Between a toy robot's head and shoulders a thin gap shows round the neck. A trim piece should fill it and look like a metal ring.

Datum: the flat seat on top of the torso, on the neck's axis, upward positive.
- A round step on the seat, 26 mm across and 0.5 high, surrounds the neck.
- The head's flat underside turns 1.1 above the seat. It is 35 wide and 28 deep.
- A moulding mark under the head, 11 from the axis, passes over the step and must not be touched.
- The seat is 44 wide between two slopes that rise beside it. It is only 24 deep, and falls away in front and behind: 19.5 from the axis it lies 2.9 lower.
- The head turns 45° each way and may not bind.
- It drops on before the head, with no fastening step.
- 100,000 a year.

A loose ring is enough here, because the head above keeps it in place.

It is 1.0 thick in a 1.1 gap, so the head turns freely over it. The bore is 26.3 and centres on the step with 0.15 a side. That also keeps the ring outside the path of the mark under the head. A 0.3 lead-in at the bore's lower edge helps it drop over the step.

The outside is 39 across. That is wider than the head's underside, so the rim shows, and it leaves 2.5 a side before the slopes. In front and behind, the ring overhangs the seat by 7.5; the seat carries it on both sides of the neck. Under the overhang a gap stays open, up to 2.9 high at the rim, so there the ring as drawn misses the need to fill it. It must get a lip 1 thick under its rim in front and behind, shaped to the seat's fall and 0.2 clear of it, so that the ring still rests on the flat seat. The lip points straight down and needs no slide in the mould.

I mould it in grey ABS to match the other grey pieces. It is a flat ring without undercuts, in an open-and-shut mould.

The model, in build123d:

```python
"""Neck collar."""

import math
from functools import cache
from build123d import *

PLAY = 0.15  # a side, in bearings and seats
NECK_COLLAR_D, NECK_COLLAR_T = 39, 1
NECK_STEP_D, NECK_COLLAR_LEAD = 26, 0.3  # a low step round the neck's rim centres the collar, and the face's gate mark runs above it


def spot(point, axis, level):
    """A sketch point in space. Sketches square to x are (y, z), to y (x, z), to z (x, y)."""
    u, v = point[:2]
    return Vector({"x": (level, u, v), "y": (u, level, v), "z": (u, v, level)}[axis])


def loop(points, axis, level, smooth=False):
    """A closed wire: straight sides with round corners, or one smooth curve."""
    at = [spot(p, axis, level) for p in points]
    if smooth:
        return Wire([Edge.make_spline(at, periodic=True, parameters=list(range(len(at) + 1)))])
    ends, edges = [], []
    for k, p in enumerate(points):
        a, b = (at[k - 1] - at[k]).normalized(), (at[(k + 1) % len(at)] - at[k]).normalized()
        radius, half = p[2] if len(p) > 2 else 0, math.acos(max(a.dot(b), -1)) / 2
        reach = radius / math.tan(half)
        ends.append((at[k] + a * reach, at[k] + (a + b).normalized() * (radius / math.sin(half) - radius) if radius else None, at[k] + b * reach))
    for (start, middle, end), following in zip(ends, ends[1:] + ends[:1]):
        edges += [Edge.make_three_point_arc(start, middle, end)] if middle else []
        edges.append(Edge.make_line(end, following[0]))
    return Wire(edges)


def turned(points, side=0):
    """An outline (r, z) revolved about z: all round, or the half on that side of y = 0."""
    return Solid.revolve(Face(loop([(p[0] * (side or 1), *p[1:]) for p in points], "y", 0)), 180 if side else 360, Axis.Z)


@cache
def make_neck_collar():
    """Lies round the step of the neck's bearing, under the head."""
    bore, r, lead = NECK_STEP_D / 2 + PLAY, NECK_COLLAR_D / 2, NECK_COLLAR_LEAD
    with BuildPart() as collar:
        add(turned([(bore + lead, 0), (r, 0), (r, NECK_COLLAR_T), (bore, NECK_COLLAR_T), (bore, lead)]))
    return collar.part


result = make_neck_collar()
```
